Backbone of a six-legged toy walker, clicked together and pulled apart by hand. Datum: midway between the end-leg pivots; x across, y rearward, z up; mm.

- Leg pivots at y ±31, z 0, starting at x ±19.6. Eyes are 3.5 thick with 5.0 bores and an outer recess 6.3 wide, 0.65 deep, coned to the bore at 0.95. Each front pivot carries two eyes, 0.2 apart; each rear pivot one.
- Two 34 diameter wheels turn about y 0, z 0.8, between x 9.25 and 15.25. Bore 4.0, and 4.8 in a sleeve reaching in to x 5.75; outer recess alike, 5.3 wide.
- A saddle rests at z 15, with rails 9.2 apart, a 2.5 locating hole at y -10, and two clips, 6 wide at y 0, hooking in to x ±3.8 at z 8.3.
- Loads: 10 N down at y -7; 2.5 N up at the clips; 2.7 N down on the two wheels together.
- 50,000 a year.

Everything meets here, so one ABS injection moulding carries all six pivots and axles, with no fasteners.

Two 8 mm cross tubes hold the leg pivots. A double arch, 9 mm wide, joins them to the wheel hub and leaves the saddle its seat at z 15. Its sides are pocketed to a 1.4 mm web, and a rib with its underside at z 8.5 catches the clips. The crowns are 2.7 mm deep: 6.1 N at the front pivots × 16 mm on about 7 mm³ gives 14 MPa.

The pins are split and barbed. The front ones have slots 7 mm deep, so the prongs strain about 2 %. A rear pin is too short for that: its upper half is rigid, and its lower half continues into the tube as a tongue. The axles step from 4.6 to 3.8 mm, with upright slots so that both prongs bear the load on edge.

The mould opens vertically, with one slide a side. The tubes are cored from below.

The model, in build123d:

```python
"""Frame."""

import math
from build123d import *

DRAFT = 1  # degrees, on moulded walls
FINE_DRAFT = 0.6  # in the slots and cores of the pins
SHUT_DRAFT = 3  # on openings where the mould's halves slide shut on each other
SLOPE, FINE_SLOPE, SHUT_SLOPE = (math.tan(math.radians(angle)) for angle in (DRAFT, FINE_DRAFT, SHUT_DRAFT))
EDGE = 0.4  # rounding of the edges that fingers touch
ROUND = 0.3  # of small edges and inside corners
LEAD = 0.3  # lead-in of pins and bores
PIVOT_Y = 31  # wheel axis to front and rear pivot
HUB_RISE = 0.8  # of the wheel axis over them
THICK = 3.5
END_PLAY = 0.2  # for each eye on a pin: half of it at the shoulder and half under the barb
LAYER = THICK + END_PLAY
TUBE_X = 19.6  # half the length of a cross tube
PIN_D = 4.8
AXLE_D, AXLE_STEP = 3.8, 0.8  # of the wheels, and how much thicker at the root, where the sleeve runs
BARB = 0.4  # stands out of each prong and catches by 0.3; lead-in 29 degrees, return face 45, so that the kit pulls apart again
HEAD, HEAD_LAND, HEAD_LEAD, PIN_ROOT = 0.95, 0.1, 0.25, 0.2
SLOT = 1.1
SLOT_DEPTH = 7  # in the front pivots
WHEEL_WIDTH = 6
WHEEL_X = 12.25  # middle of each wheel
SLEEVE = 3.5
TUBE_D = 8
AXLE_X = WHEEL_X - WHEEL_WIDTH / 2 - SLEEVE - END_PLAY / 2  # shoulder behind each wheel
SEAT_D = 6.6  # flat part of each shoulder
PIN_CORE = 1.9
AXLE_CORE, AXLE_SLOT = 1.5, 6.2
TONGUE, TONGUE_SLOT, TONGUE_DEPTH, TONGUE_FLARE = 2, 1.3, 11.5, 1.6  # its width, the slot over it, that slot's depth, and its widening into the prong
FRAME_TUBES = [(-PIVOT_Y, 0, TUBE_X), (0, HUB_RISE, AXLE_X), (PIVOT_Y, 0, TUBE_X)]  # y, z and shoulder of front tube, hub and rear tube
FRAME_PINS = [  # on each: length, diameter, length of the thicker root, core, and width, depth and angle of the slot
    (2 * LAYER - END_PLAY / 2, PIN_D, 0, PIN_CORE, SLOT, SLOT_DEPTH, 0),
    (SLEEVE + WHEEL_WIDTH + END_PLAY / 2, AXLE_D, SLEEVE, AXLE_CORE, SLOT, AXLE_SLOT, 90),  # upright, so both prongs bear the load on edge
    (LAYER - END_PLAY / 2, PIN_D, 0, PIN_CORE, TONGUE_SLOT, TONGUE_DEPTH, 0),
]
FRAME_WALL = 1.2
TUBE_RIB_X, TUBE_RIB, TUBE_COLLAR, TUBE_SKIRT = 9.7, 1.8, 2.9, -2.3
KEEL, TUBE_CORE_Y, TUBE_CORE_TOP, ROOT_CORE_TOP = 1, 2.4, 1.8, 2.8  # inside of the tubes
ARCH_WIDTH, ARCH_R, ARCH_Y = 9, 15, 19.5
COVE = 1.2  # blends the arch's sides into the cross tubes
ARCH_WEB = 1.4
OPENING_TOP, OPENING_R = 12.3, 10.5
CROWN_Y, CROWN = 15, 10  # middle and length of the stretch without side pockets
CROWN_SLOTS, CROWN_SLOT, CROWN_PITCH = 3, 1.3, 2.5  # core it from below; the ribs between them carry a thumb's press where the arch is shallowest
CATCH_Z = 8.5  # underside of the rib that the saddle snaps under
ARCH_FOOT = ARCH_WIDTH / 2 + CATCH_Z * SLOPE  # half the arch's width at the parting
PEG_Y, PEG_D, PEG_HEIGHT = -10, 2.3, 2  # locates the saddle and keys it front to back
FROM_BELOW = (Align.CENTER, Align.MIN)
FROM_ABOVE = (Align.CENTER, Align.MAX)
STANDING = (Align.CENTER, Align.CENTER, Align.MIN)


def polar(radius, angle):
    return Vector(radius, 0).rotate(Axis.Z, angle)


def corners(sketch):
    """The vertices at which a sketch's edges meet at an angle."""
    def ways(vertex):
        return [edge % end for edge in sketch.edges() for end in (0, 1) if (edge @ end - vertex.center()).length < 1e-4]

    return sketch.vertices().filter_by(lambda vertex: abs(Vector.dot(*ways(vertex))) < 0.99)


def pocket(outline, depth):
    """The room in a drafted pocket, or in several, from the mouth at z = 0 up to the rounded floor."""
    rooms = []
    for mouth in outline.faces():
        with BuildPart() as room:
            extrude(mouth, amount=depth, dir=(0, 0, 1))
            draft(room.faces().filter_by(Plane.XY, reverse=True), Plane.XY, DRAFT)
            fillet(room.edges().group_by(Axis.Z)[-1], ROUND)
        rooms.append(room.part)
    return Part() + rooms


def split_pin(length, d=PIN_D, journal=0):
    """A pivot pin along z, with a thicker journal at its root if it is an axle, and a barb toward +y and -y.

    Along x the head is no wider than the neck, so it passes the bore once the prongs close.
    """
    r, neck = d / 2, length - HEAD
    root = r + AXLE_STEP / 2 if journal else r
    step = [(root, journal - LEAD), (root - LEAD, journal), (r, journal)] if journal else []
    with BuildPart() as head:
        with BuildSketch(Plane.XZ):
            Polygon((0, neck - BARB), (r - 2 * BARB, neck - BARB), (r, neck + BARB), (r, neck + BARB + HEAD_LAND), (r - HEAD_LEAD, length), (0, length), align=None)
        revolve(axis=Axis.Z)
    with BuildPart() as pin:
        with BuildSketch(Plane.XZ):
            with BuildLine():
                RadiusArc((root + PIN_ROOT, 0), (root, PIN_ROOT), PIN_ROOT)
                Polyline((root, PIN_ROOT), *step, (r, neck + BARB), (0, neck + BARB), (0, 0), (root + PIN_ROOT, 0))
            make_face()
        revolve(axis=Axis.Z)
        with Locations((0, BARB), (0, -BARB)):
            add(head.part)
    return pin.part


def pin_core(d, depth):
    """The hollow in a split pin whose tip is at z = 0."""
    with BuildPart() as core:
        with BuildSketch():
            Circle(d / 2)
        extrude(amount=-depth, taper=FINE_DRAFT)
    return core.part


def pin_hollow(core_d, core_depth, slot_depth, slot_width=SLOT):
    """That hollow with the slot between the prongs, which is rounded at its bottom."""
    with BuildPart() as hollow:
        with BuildSketch(Plane.YZ) as slot:
            with Locations((0, -slot_depth / 2)):
                Trapezoid(slot_width, slot_depth, 90 - FINE_DRAFT, rotation=180)
            fillet(slot.vertices().group_by(Axis.Y)[0], ROUND)
        extrude(amount=SEAT_D / 2, both=True)
        add(pin_core(core_d, core_depth))
    return hollow.part


def arch_openings(grow=0):
    """The two openings between the cross tubes and the middle pier, as seen along x."""
    near, far, top = TUBE_D / 2 - grow, PIVOT_Y - TUBE_D / 2 + grow, OPENING_TOP + grow
    with BuildSketch() as openings:
        Polygon((near - HUB_RISE * SHUT_SLOPE, 0), (far, 0), (far - top * SHUT_SLOPE, top), (near + (top - HUB_RISE) * SHUT_SLOPE, top), align=None)
        fillet(openings.vertices().group_by(Axis.Y)[-1], OPENING_R + grow)
        mirror(about=Plane.YZ)
    return openings.sketch


def arch_outline(inset=0):
    """The double arch as seen along x. Its back runs down into each cross tube on a tangent."""
    run = math.degrees(math.acos((ARCH_R - TUBE_D / 2) / (PIVOT_Y - ARCH_Y)))
    with BuildSketch() as outline:
        Polygon((ARCH_Y, 0), (PIVOT_Y, 0), polar(TUBE_D / 2 - inset, run) + (PIVOT_Y, 0), polar(ARCH_R - inset, run) + (ARCH_Y, 0), align=None)
        mirror(about=Plane.YZ)
        SlotCenterToCenter(2 * ARCH_Y, 2 * (ARCH_R - inset))
        Rectangle(4 * PIVOT_Y, ARCH_R, align=FROM_ABOVE, mode=Mode.SUBTRACT)
        Rectangle(TUBE_D, HUB_RISE, align=FROM_BELOW, mode=Mode.SUBTRACT)
        add(arch_openings(inset), mode=Mode.SUBTRACT)
    return outline.sketch


def arch_pockets():
    """The pockets in each side of the arch; the rib across the pier is the saddle's catch."""
    with BuildSketch() as pockets:
        add(arch_outline(FRAME_WALL))
        with Locations(*(tube[:2] for tube in FRAME_TUBES)):
            Circle(TUBE_D / 2 + FRAME_WALL, mode=Mode.SUBTRACT)
        with Locations((0, CATCH_Z)):
            Rectangle(PIVOT_Y, FRAME_WALL, align=FROM_BELOW, mode=Mode.SUBTRACT)
        with GridLocations(2 * CROWN_Y, 0, 2, 1):
            Rectangle(CROWN, ARCH_R, align=FROM_BELOW, mode=Mode.SUBTRACT)
        fillet(corners(pockets), EDGE)
    return pockets.sketch


def across(y, z, x, side):
    """The plane across the frame at x on one side, facing outward; its own x lies level."""
    return Plane((side * x, y, z), x_dir=(0, side, 0), z_dir=(side, 0, 0))


def side_pockets(side):
    return across(0, 0, -ARCH_FOOT, -side) * pocket(arch_pockets(), ARCH_FOOT - ARCH_WEB / 2)


def arch_blends():
    """The coves between the arch's sides and the cross tubes."""
    r, half = TUBE_D / 2, ARCH_WIDTH / 2
    with BuildPart() as coves:
        with BuildSketch(Plane((0, PIVOT_Y, 0), x_dir=(1, 0, 0), z_dir=(0, 1, 0))):
            with BuildLine():
                RadiusArc((half + COVE, r), (half, r + COVE), COVE)
                Polyline((half, r + COVE), (half - EDGE, r + 3 * COVE), (half - EDGE, r - COVE), (half + COVE, r - COVE), (half + COVE, r))
            make_face()
            mirror(about=Plane.YZ)
        revolve(axis=Axis((0, PIVOT_Y, 0), (1, 0, 0)))
        mirror(about=Plane.XZ)
        extrude(Plane.YZ * arch_outline(), amount=ARCH_WIDTH, both=True, mode=Mode.INTERSECT)
    return coves.part


def frame_hollow(length, core, slot, depth):
    """The hollow in a pin of the frame whose root is at z = 0. A slot that runs on into the tube is only as broad there as the tongue needs."""
    with BuildPart() as hollow:
        with Locations((0, 0, length)):
            add(pin_hollow(core, length, depth, slot))
        if depth > length:
            with BuildSketch(Plane.XZ.shift_origin((0, 0, -ROUND))):
                Rectangle(TUBE_D, TUBE_D, align=FROM_BELOW)
                Trapezoid(TONGUE + 2 * EDGE, depth, 90 - FINE_DRAFT, rotation=180, align=FROM_BELOW)
            extrude(amount=TUBE_D, both=True, mode=Mode.INTERSECT)
    return hollow.part


def frame_pins(side):
    """The seat of each of the frame's pins on one side, with the pin and the hollow in it."""
    return [(across(y, z, shoulder, side).location * Rot(Z=angle), split_pin(length, d, journal), frame_hollow(length, core, slot, depth))
            for (y, z, shoulder), (length, d, journal, core, slot, depth, angle) in zip(FRAME_TUBES, FRAME_PINS)]


def tongue_slits():
    """The slits that free the rear pivots' tongues from the tube's collars, from below up to the parting."""
    start, neck, tip, wide = TUBE_X - TUBE_COLLAR - FRAME_WALL, TUBE_X - ROUND, TUBE_X - ROUND + TONGUE_FLARE, TONGUE / 2 + TONGUE_FLARE
    with BuildPart() as slits:
        with BuildSketch(Plane((0, PIVOT_Y, -TUBE_D / 2))):
            Polygon((start, TONGUE / 2), (neck, TONGUE / 2), (tip, wide), (tip, wide + ROUND), (TUBE_X, wide + ROUND), (neck, TUBE_CORE_Y), (start, TUBE_CORE_Y), align=None)
        extrude(amount=TUBE_D / 2, taper=DRAFT)
        mirror(about=Plane.XZ.offset(-PIVOT_Y))
        mirror(about=Plane.YZ)
    return slits.part


bay, rib, end, root = TUBE_RIB_X - TUBE_RIB / 2, TUBE_RIB_X + TUBE_RIB / 2, TUBE_X - TUBE_COLLAR, ARCH_WIDTH / 2 - FRAME_WALL
with BuildPart() as frame:
    # Double arch: its sides drafted, its upper edges rounded
    extrude(Plane.YZ * arch_outline(), amount=ARCH_WIDTH, both=True)
    for side in (1, -1):
        split(bisect_by=Plane((side * ARCH_FOOT, 0, 0), z_dir=(side, 0, SLOPE)), keep=Keep.BOTTOM)
    fillet(frame.faces().sort_by(Axis.Z)[-1].edges().filter_by(Axis.Y), EDGE)
    # Cross tubes and hub
    for y, z, shoulder in FRAME_TUBES:
        with BuildSketch(Plane((0, y, z), x_dir=(1, 0, 0), z_dir=(0, 1, 0))) as tube:
            face = [(shoulder, 0), (shoulder, SEAT_D / 2), (shoulder - (TUBE_D - SEAT_D) / 2 * SHUT_SLOPE, TUBE_D / 2)]
            Polygon(*face, *((-x, r) for x, r in reversed(face)), align=None)
            fillet(tube.vertices().group_by(Axis.Y)[-1], ROUND)
        revolve(axis=Axis((0, y, z), (1, 0, 0)))
    add(arch_blends())
    # The arch is pocketed from both sides down to its web
    for side in (1, -1):
        add(side_pockets(side), mode=Mode.SUBTRACT)
    # Pivots and axles
    for seat, pin, hollow in frame_pins(1) + frame_pins(-1):
        add(seat * pin)
        add(seat * hollow, mode=Mode.SUBTRACT)
    add(tongue_slits(), mode=Mode.SUBTRACT)
    # The tubes are cored from below, on both sides of a keel and between cross ribs, and deeper under the arch
    for y, z, shoulder in FRAME_TUBES:
        bays = [(-end, -rib), (-bay, bay), (rib, end)] if y else [(FRAME_WALL - shoulder, shoulder - FRAME_WALL)]
        for spans, half_width, top in ((bays, TUBE_CORE_Y, TUBE_CORE_TOP), (bays, TUBE_D / 2, TUBE_SKIRT), ([(-root, root)], TUBE_CORE_Y, ROOT_CORE_TOP)):
            with BuildSketch(Plane((0, y, z - TUBE_D / 2))):
                for start, stop in spans:
                    with Locations(((start + stop) / 2, 0)):
                        Rectangle(stop - start, 2 * half_width)
                        Rectangle(stop - start, TONGUE if y > 0 and start + stop else KEEL, mode=Mode.SUBTRACT)
            extrude(amount=TUBE_D / 2 + top, taper=DRAFT, mode=Mode.SUBTRACT)
    # So are the crowns, between ribs that run along the arch
    with BuildSketch(mode=Mode.PRIVATE) as crown:
        with GridLocations(CROWN_PITCH, 0, CROWN_SLOTS, 1):
            SlotOverall(CROWN - 2 * FRAME_WALL, CROWN_SLOT, rotation=90)
    with Locations((0, CROWN_Y, CATCH_Z), (0, -CROWN_Y, CATCH_Z)):
        add(pocket(crown.sketch, ARCH_R - FRAME_WALL - CATCH_Z), mode=Mode.SUBTRACT)
    # Peg for the saddle
    with Locations((0, PEG_Y, ARCH_R)):
        Cone(PEG_D / 2, PEG_D / 2 - PEG_HEIGHT * SLOPE, PEG_HEIGHT, align=STANDING)
    chamfer(frame.faces().sort_by(Axis.Z)[-1].edges(), LEAD)

result = frame.part
```
